- Closes one end of a sheet-metal battery tray that hangs on a wall, and carries the tray's floor and outer rail from its inner wall.
- Datum: the wall's face and the tray's underside.
- Tray: sheet 1.9 thick, inside bend radius 2. Inner wall against the datum, 127 high at this end; floor; outer rail with its outside at 203, 58 high.
- Load on each end: half of 250 N at 105 from the wall, and half of 800 N at the rail.
- A cover's end stands 0.6 mm inside this part.
- Open to rain; water must leave at the corners.
- 160 a year.

Half the load turns this end by about 95 N m at the wall and by little at the rail. A flat web that is high inside and low outside follows that. It is cut by laser from 1.9 mm S355 and welded in from outside, along floor, rail and ear.

The inner edge rises to 127, level with the tray's wall. There the plate is 119 deep above its cut corner: 95,000 / (1.9 × 119² / 6) = 21 MPa. The top runs level for 20 mm, then slopes down to 58 at the rail's height. Large radii ease both corners of the slope. The stress is highest at the slope's foot, 131 from the wall, where the plate is 56 deep and the rail's 400 N has a lever of 72: 28,800 / (1.9 × 56² / 6) = 29 MPa, which is little for S355.

Its sides stand 0.1 mm off wall and rail, for the weld. The lower corners are cut back by 6 mm. They clear the tray's bends, which take up 3.9 mm, and leave a small opening at each corner where water drains.

CAD program (CadQuery, mm):

```python
"""Tray cheek. x runs outward from the wall's face, and y up from the tray's underside. TRAY_Y - TUB_Y is the distance from the wall's face to the rail's outside."""

import cadquery as cq

SHEET = 1.9
SEAM = 0.1
TUB_Y = 165
TRAY_Y = 368
TRAY_H = 58
TRAY_CHEEK = 127

inner, outer, clip = SHEET + SEAM, TRAY_Y - TUB_Y - SHEET - SEAM, 6
cheek = (
    cq.Workplane("XY")
    .polyline([
        (inner + clip, SHEET),
        (outer - clip, SHEET),
        (outer, SHEET + clip),
        (outer, TRAY_H),
        (outer - 70, TRAY_H),
        (inner + 20, TRAY_CHEEK),
        (inner, TRAY_CHEEK),
        (inner, SHEET + clip),
    ])
    .close()
    .extrude(SHEET / 2, both=True)
    .edges(cq.selectors.NearestToPointSelector((outer - 70, TRAY_H, 0)))
    .fillet(40)
    .edges(cq.selectors.NearestToPointSelector((inner + 20, TRAY_CHEEK, 0)))
    .fillet(20)
)

result = cheek
```
